- Interrupts a slotted photo sensor when a linear carriage reaches its home end.
- Datum: the carriage's flat end face and the middle plane of the sensor's slot.
- End face: 9 high, with room for threads to one side of the slot's plane.
- Sensor: slot 5 wide; body 12.4 wide, centred on the slot. With the carriage at its limit, the slot's mouth is 6.5 from the end face and its floor 13.6.
- In a crash the carriage goes 5 further, and nothing may touch the sensor.
- Speed up to 500 mm/s; no load but its own weight.
- 1,200 are needed each year.

A thin opaque tongue is all the sensor needs, so this is an angle of 1 mm galvanised sheet, laser-cut and folded once. It needs no further finish.

The tongue's length lies between two limits. It must pass the sensor's beam, which lies somewhere below the mouth at 6.5, and it must stay short of the floor, which comes to 8.6 in a crash. At 8.5 it would enter the slot by 2 at the limit, but clear the floor by only 0.1 in the worst crash. An ordinary fold can be out by 0.2, so some flags would strike the sensor. The tongue is therefore 8 long, which leaves 0.6 at the floor and still enters the slot by 1.5.

The beam's depth is not given, and must be read from the sensor's data sheet before any sheet is cut. The tongue breaks a beam up to 1 below the mouth with 0.5 to spare. If the beam lies deeper, the sensor must be changed for one whose slot goes on at least 6.1 below its beam, with its mouth still at 6.5, and the tongue lengthened to suit.

One millimetre of sheet in a 5 mm slot leaves 2 on each side. The strip is 7 wide and fits the 9 high face. Its foot is 21 long, with two holes for M3 at 10 and 17 from the tongue. With holes at 9 and 16 the nearer screw head would be too close to the sensor's body. An M3 button head is 5.7 across, so its rim would begin 6.15 from the slot's plane, and the body's flank is at 6.2. In a crash the mouth comes to 1.5 from the end face, while the head stands out to 2.65. Only the slope of its dome would keep the two apart, by a few tenths at most, and the sensor's own screws have 0.2 of play. Holding the flag's holes closely would not help, since the carriage's threads place the heads. At 10 the rim begins at 7.15, which leaves 0.95 beside the body.

The carriage's designer is asked to move both threads 1 outward, from 9 and 16 to 10 and 17. On the old threads the flag would still go on, but with its tongue 1 off the slot's middle and the screw head as close as before. Two screws keep the flag from turning.

CAD program (CadQuery, mm):

```python
"""Home flag."""

import cadquery as cq

CLEARANCE = {3: 3.4, 4: 4.5, 5: 5.5, 6: 6.6, 8: 9}
FLAG_T, FLAG_W, FLAG_SCREWS = 1, 7, (10, 17)  # the nearer head passes beside the sensor's body
FLAG_X, FLAG_Y = 21, -8  # in a crash the tongue stays 0.6 short of the slot's floor

# The section of a sheet with one square bend, with an inside radius of one thickness
outer, inner = -FLAG_T / 2, FLAG_T / 2
bend_x, bend_y = inner + FLAG_T, -2 * FLAG_T

result = (
    cq.Workplane("XY")
    .moveTo(FLAG_X, 0)
    .lineTo(bend_x, 0)
    .tangentArcPoint((outer, bend_y), relative=False)
    .lineTo(outer, FLAG_Y)
    .lineTo(inner, FLAG_Y)
    .lineTo(inner, bend_y)
    .tangentArcPoint((bend_x, -FLAG_T), relative=False)
    .lineTo(FLAG_X, -FLAG_T)
    .close()
    .extrude(FLAG_W / 2, both=True)
    .copyWorkplane(cq.Workplane("XZ", origin=(0, -FLAG_T, 0)))
    .pushPoints([(x, 0) for x in FLAG_SCREWS])
    .hole(CLEARANCE[3])
)
```
